Our melting coil has 18 left-hand turns at 54 mm pitch, in four water sections of four or five turns. Design the length of conductor that lies next to a joint between sections. Three lie below a joint and three above; I want one part for both.

- Current: 6.5 kA at 450 Hz, in series through all sections.
- Water: 1.5 l/s per section, 3 bar, in at 35 °C.
- Room: radius 435 (mica) to 470 (yoke pads), with about 5 of grout on the inside.
- At the joint sits a copper plug, 4 thick, its middle at angle zero. A 5 hole in it lets 0.25 l/s through from one section's nipple to the next one's, which cools the tube between them. Plug and adjoining lengths take over your section.
- A hose nipple enters from outside, 12 degrees from the joint, with a spigot 19.9 across and 4 long.

Copper tube comes in 6 m lengths. Joints are made by torch or TIG, and each is a possible leak. 360 pieces a year.

Fewest joints means the longest piece that a 6 m tube gives. One turn at radius 455 takes 2.86 m, so I wind two turns, 5.72 m.

The tube is 30 × 30 × 4, and fills radius 440 to 470. Its 416 mm² of copper carry 6500 / 416 = 15.6 A/mm². The 22 square waterway passes 1.5 l/s at 3.1 m/s.

It is annealed oxygen-free copper, wound on a mandrel. Annealed tube takes the bend, and oxygen-free copper doesn't turn brittle under a torch.

The first end starts 0.26 degrees late, or 2.1 mm, which is half the plug and a little for solder. The other end stops at exactly two turns, to butt against the next length.

A 20 hole through the outer wall only, at 12 degrees, takes the nipple. A left-hand helix turned end for end is still left-hand, so the same piece serves above and below a joint.

The model, in FreeCAD:

```python
"""Tapped winding."""

import math
import FreeCAD as App
import Part
from FreeCAD import Vector

COIL_TUBE = (30, 30, 4)
COIL_R = 470
COIL_PITCH = 54
COIL_MID = COIL_R - COIL_TUBE[0] / 2
BAR_TURNS = 2  # from one 6 m length of tube
PLUG_GAP = 0.26
TAP_ANGLE = 12
TAP_HOLE = 20
X, Z = Vector(1, 0, 0), Vector(0, 0, 1)


def polar(radius, angle, z=0):
    return Vector(radius * math.sin(math.radians(angle)), -radius * math.cos(math.radians(angle)), z)


def box_section(wide, high, radius, angle, z):
    """A rectangle standing upright across the coil, centred on its helix."""
    corners = [(-wide / 2, -high / 2), (wide / 2, -high / 2), (wide / 2, high / 2), (-wide / 2, high / 2)]
    points = [polar(radius + r, angle, z + h) for r, h in corners]
    return Part.makePolygon(points + points[:1])


def helix_bar(tube, radius, start, end, holes=()):
    """A tube wound down the coil's helix between two angles, z = 0 at angle 0; holes: angles of the water taps in the outer wall."""
    wide, high, wall = tube
    fall, laps = COIL_PITCH / 360, math.ceil((end - start) / 180)
    lap = (end - start) / laps
    half_turn = Part.makeHelix(COIL_PITCH, fall * lap, radius, 0, True).Edges[0]
    half_turn = half_turn.rotated(Vector(0, 0, 0), X, 180)
    path = Part.Wire([
        half_turn.rotated(Vector(0, 0, 0), Z, start + k * lap - 90).translated(Vector(0, 0, -fall * (start + k * lap)))
        for k in range(laps)
    ])

    outer = box_section(wide, high, radius, start, -fall * start)
    inner = box_section(wide - 2 * wall, high - 2 * wall, radius, start, -fall * start)
    bar = path.makePipeShell([outer], True, True).cut(path.makePipeShell([inner], True, True))

    for angle in holes:
        bar = bar.cut(Part.makeCylinder(TAP_HOLE / 2, wide, polar(radius, angle, -fall * angle), polar(1, angle)))
    return bar


result = helix_bar(COIL_TUBE, COIL_MID, PLUG_GAP, 360 * BAR_TURNS, [TAP_ANGLE])
Part.show(result)
```
